Motor 1 of our welding robot stands in a well that is open to splashes and grinding dust. Beside the well is a dry box with an encoder board. Four cables pass between them through a window in the cast wall, 68 mm wide and 38 mm high, with square corners. On both sides of its lower half the wall is cut back, to make way for other cables.

Design what closes that window round the cables. They are two motor bundles of 4.4 and 6.6 mm and two encoder leads of 4.2 mm. Their plugs are already on and are far larger than the cables. Nothing moves here and there is no pressure, only drips and dust between 5 and 45 °C. Service staff must be able to take out one cable and leave the others. We build 3,000 robots a year, with one window each.

The plugs can't go through holes that fit the cables, so the seal has to open. I make it a block of closed-cell foam, 70 × 40 mm and 16 mm thick, glued in place. It is 2 mm larger than the window each way. Closed cells don't soak up water.

Each cable has a hole of its own size, and from each hole a 0.2 mm slit runs down to the lower edge. A cable is laid in through its slit, and the foam springs back behind it, to the width of the cut. The window then presses the cut shut. For service the block is prised out of the window, and one cable comes out through its slit while the rest stay in their holes.

The holes are staggered, two above the middle and two below, which leaves at least 11 mm of foam between neighbours. Cutting by laser needs no die, and the slit is a single pass of the beam.

A block only as large as the window wouldn't keep out dust and drips: nothing would press the slits shut, and each would stay 0.2 mm open. A larger block alone wouldn't cure that if it were only 8 mm thick: where the wall is cut back, its lower half would have nothing at its sides to squeeze it, and a gap of 2.6 mm would lead round it on each side.

The other 8 mm of thickness reach past the cut-back toward the well, so that 5 mm of wall bear on each side of the lower half. The block ends flush with the wall of the well, clear of the motor. The window squeezes it by 2 mm across the slits: 0.8 mm shuts all four, and 1.2 mm is left for a window that is cast too wide.

The model, in CadQuery:

```python
"""Well seal."""

import cadquery as cq

FOAM, FOAM_SLIT = 16, 0.2  # thick enough to reach whole wall past the cut-back
WELL_SEAL_SIZE = (70, 40)  # 2 more than the window each way, which presses the slits shut
WELL_SEAL_HOLES = {"motor 1": (-14, 4, 4.4), "motor 2": (0, -6, 6.6), "lead 1": (12, 6, 4.2), "lead 2": (23, -6, 4.2)}

cables = WELL_SEAL_HOLES.values()
edge = -WELL_SEAL_SIZE[1] / 2

seal = cq.Workplane("XY").box(*WELL_SEAL_SIZE, FOAM, centered=(True, True, False))
for u, v, diameter in cables:
    hole = cq.Workplane("XY").moveTo(u, v).circle(diameter / 2).extrude(FOAM)
    slit = cq.Workplane("XY").moveTo(u, (v + edge) / 2).rect(FOAM_SLIT, v - edge).extrude(FOAM)
    seal = seal.cut(hole).cut(slit)

result = seal
```
